Lab staff replace the worn tube of a small roller pump themselves. I'm after its swinging lid; opening it must let go of the tube. Datum: motor axis, where the lid lies on the housing; z up, mm.

The rollers sweep a 14 radius up to z 6, their screw heads reach z 9. The tube, 2.1 outside and 0.5 bore, runs round them at z 3 on the side x < 0 and must be squeezed to 1.3. It pushes outward with about 8 N.

The lid swings 150° on a shoulder screw at (0, 20.8): shoulder 4 across from z −1.8 to 4.2, head 7 across. A plunger with an M8×1 thread 15 long locks it at (−9.5, −20). The housing covers x −23 to 30, y ±26.3; its top is at z 0, but its end wall at x > 20.5 and its side wall at x > 0, y < −20 rise to z 10.

Reagent may leak. With two pumps in each reader, that's 400 a year.

If the track is part of the lid, swinging the lid away frees the tube at once. The track is a half circle of 14 + 1.3 = 15.3 mm radius. The 1.3 mm gap must hold under load, so 7.7 mm of solid plastic stands behind its middle. I mill the lid from acetal, which is smooth against the tube and takes a thread.

A round lug of 5.5 mm radius surrounds the pivot, so it turns in place. Under the screw's head the lid is 4.1 mm thick where the shoulder leaves 4.2 mm, so it swings with 0.1 mm of play.

The plunger sits at the far end from the pivot, where it holds only 8 × 20.8 / 40.8 = 4 N. Its threaded hole runs through the full 15.5 mm height.

A 5 mm roof covers the rollers and keeps fingers out from above. Its underside, at z 10.5, clears the roller screws by 1.5 mm and the housing's walls by 0.5 mm.

On the side y > 0 the lid alone can't keep fingers out: between the lug and the housing's end wall a gap 15 mm wide and 10.5 mm high stays open, and the rollers turn about 13 mm behind it. A skirt on the lid would hit the roller screws as it swings, so the housing must get a wall there before the pumps are made, and I'm asking its designer for it: x 7 to 20.5, y 15.8 to 17.8, up to z 10. It clears the tube by 0.5 mm and the open lid by 0.6 mm, and leaves a slit of only 2 mm beside the lug. The model below holds only the lid, whose roof will pass 0.5 mm above this wall. Until the housing has it, fingers can still reach the rollers.

The part in build123d (millimetres):

```python
"""Pump lid. It carries the track, so that opening it relieves the tube."""

import math
from build123d import *

PUMP_X = (-23, 30)
ROLLER_D = 9
ROLLER_AT = 9.5
TRACK = ROLLER_AT + ROLLER_D / 2 + 1.3  # the rollers close the tube to 0.8 of its two walls
LID_H = 15.5
LID_ROOF = 5
LID_LUG = 5.5
LID_SEAT = 1.8
LID_OPEN = 150
LID_PIVOT = (0, TRACK + LID_LUG)
PUMP_W = 2 * (TRACK + 2 * LID_LUG)
PLUNGER_AT = (-9.5, -20)
HIGH = (Align.CENTER, Align.CENTER, Align.MAX)
PIVOT_BORE = 4.1
CUT = Mode.SUBTRACT
Z = Vector(0, 0, 1)


def tan(degrees):
    return math.tan(math.radians(degrees))


def patch(x, y, radius, mode=Mode.ADD):
    with Locations((sum(x) / 2, sum(y) / 2)):
        RectangleRounded(x[1] - x[0], y[1] - y[0], radius, mode=mode)


def bore(d, depth):
    Cylinder(d / 2, depth, align=HIGH, mode=CUT)


LID_STOP = LID_LUG * tan(LID_OPEN / 2)  # the open lid meets the end wall, which begins here

with BuildPart() as lid:
    with BuildSketch() as shoe:
        with BuildLine():
            Polyline((0, PUMP_W / 2), (PUMP_X[0], PUMP_W / 2), (PUMP_X[0], -PUMP_W / 2), (0, -PUMP_W / 2), (0, -TRACK))
            CenterArc((0, 0), TRACK, 90, 180)
            CenterArc(LID_PIVOT, LID_LUG, -90, 180)
        make_face()
        fillet(shoe.vertices().group_by(Axis.X)[0], 2)
    extrude(amount=LID_H, dir=Z)
    with BuildSketch(Plane.XY.offset(LID_H)):
        patch((PUMP_X[0], LID_STOP), (-PUMP_W / 2, PUMP_W / 2), 2)
    extrude(amount=-LID_ROOF)
    with Locations((*LID_PIVOT, LID_H)):
        bore(7.5, LID_H + LID_SEAT - 5.9)
        bore(PIVOT_BORE, LID_H)
    with Locations((*PLUNGER_AT, LID_H)):
        bore(8, LID_H)

result = lid.part
```
